Design the piston and rod of a small double-acting air cylinder that drives one jaw of a gripper.

- Bore 14 mm, stroke 15 mm, up to 8 bar on either side.
- The end plug and the rod's guide stand 20.7 mm apart, which leaves 5.7 mm for the piston and whatever cushions it. Every full stroke ends in a blow, at one end or the other.
- The guide takes a 6 mm rod. The O-ring in it has an opening of about 5.6 mm when fitted.
- A 3.5 mm pin crosses the rod and drives the jaw, 26 mm from the crown when the cushion is not counted. The pin enters during assembly, after the rod has passed the guide's ring.
- Dry or lightly oiled air that may carry moisture.
- 20,000 a year, two per gripper.

Everything but the pin hole is round, so piston and rod are turned as one piece. Stainless 303 cuts freely, stands moist air and gives the rod seal a smooth face.

The 5.7 mm is shared out: 0.5 mm of a rubber disc that stands proud of the crown, a 4.2 mm head, and a 1 mm rubber washer behind it in a groove. So rubber takes the blow at both ends. The head has a groove 2 mm wide for a 1.5 mm O-ring.

The edge of a cross hole would cut the guide's ring on the way through. I therefore thin the rod's end to 5.6 mm, which passes the ring without squeezing it, and a slim cone, 12 degrees to the axis, leads up to the full rod. The hole is 3.6 mm, an easy fit on the pin. It leaves about 6 mm² of steel; pulling at 8 bar, 100 N / 6 = 17 N/mm².

CAD program (FreeCAD, mm):

```python
"""C piston. Stands on z = 0, its crown. The rod ends in a thinner eye, which passes the rod seal without touching it."""

import math
import FreeCAD as App
import Part
from FreeCAD import Vector

LEAD = 0.3  # lead-in at the mouth of threads and seats
SEAL_LEAD = 20  # degrees of a cone that leads an O-ring in, ISO 3601-2
RUN = 0.04  # running clearance, off the shaft
LEFT = Vector(-1, 0, 0)

C_LENGTH = 80
C_END = C_LENGTH / 2
C_SHUT, C_OPEN = -4, 11  # travel of a jaw from where it stands
C_STROKE = C_OPEN - C_SHUT
C_BORE = 14
C_CONE = LEAD / math.tan(math.radians(SEAL_LEAD))  # length of a lead-in
C_PLUG = 4.6
C_PLUG_NOSE = (8, 1.4)
C_PISTON_HEAD, C_PISTON_PLAY = 4.2, 0.08
C_GROOVE = (2, 1.28)  # width and depth for a 1.5 cord
C_BUMPER, C_BUMPER_SEAT, C_BUMPER_PROUD = (6, 2), 6.3, 0.5  # it takes the blow on the plug
C_BUFFER = (5.3, 10, 1)  # a rubber washer takes the blow on the gland
C_ROD = 6
C_ROD_EYE = (5.6, 1.9, 4)
C_CROWN_X = C_PLUG + C_PLUG_NOSE[1] + C_BUMPER_PROUD - C_END  # of a piston that rests on its plug
C_ROD_REACH = -C_CROWN_X - C_STROKE / 2
C_PIN = (3.5, 15.8)
C_EYE_HOLE = C_PIN[0] + 0.1

r, rod, (eye, before, behind) = (C_BORE - C_PISTON_PLAY) / 2, (C_ROD - RUN) / 2, C_ROD_EYE
seal, neck, tip = C_PISTON_HEAD / 2, C_ROD_REACH - before, C_ROD_REACH + behind
seat = C_BUMPER[1] - C_BUMPER_PROUD
groove = C_BORE / 2 - C_GROOVE[1]

section = [
    # bumper seat
    (0, seat),
    (C_BUMPER_SEAT / 2, seat),
    (C_BUMPER_SEAT / 2, 0),
    # head with its seal groove
    (r - LEAD, 0),
    (r, LEAD),
    (r, seal - C_GROOVE[0] / 2),
    (groove, seal - C_GROOVE[0] / 2),
    (groove, seal + C_GROOVE[0] / 2),
    (r, seal + C_GROOVE[0] / 2),
    (r, C_PISTON_HEAD - LEAD),
    (r - LEAD, C_PISTON_HEAD),
    # buffer seat
    (C_BUFFER[0] / 2, C_PISTON_HEAD),
    (C_BUFFER[0] / 2, C_PISTON_HEAD + C_BUFFER[2]),
    # rod and eye
    (rod, C_PISTON_HEAD + C_BUFFER[2]),
    (rod, neck - C_CONE),
    (eye / 2, neck),
    (eye / 2, tip - LEAD),
    (eye / 2 - LEAD, tip),
    (0, tip),
]
profile = Part.makePolygon([Vector(x, 0, z) for x, z in section + section[:1]])
piston = Part.Face(profile).revolve(Vector(0, 0, 0), Vector(0, 0, 1), 360)
piston = piston.cut(Part.makeCylinder(C_EYE_HOLE / 2, 2 * C_ROD, Vector(C_ROD, 0, C_ROD_REACH), LEFT))

result = piston
Part.show(result)
```
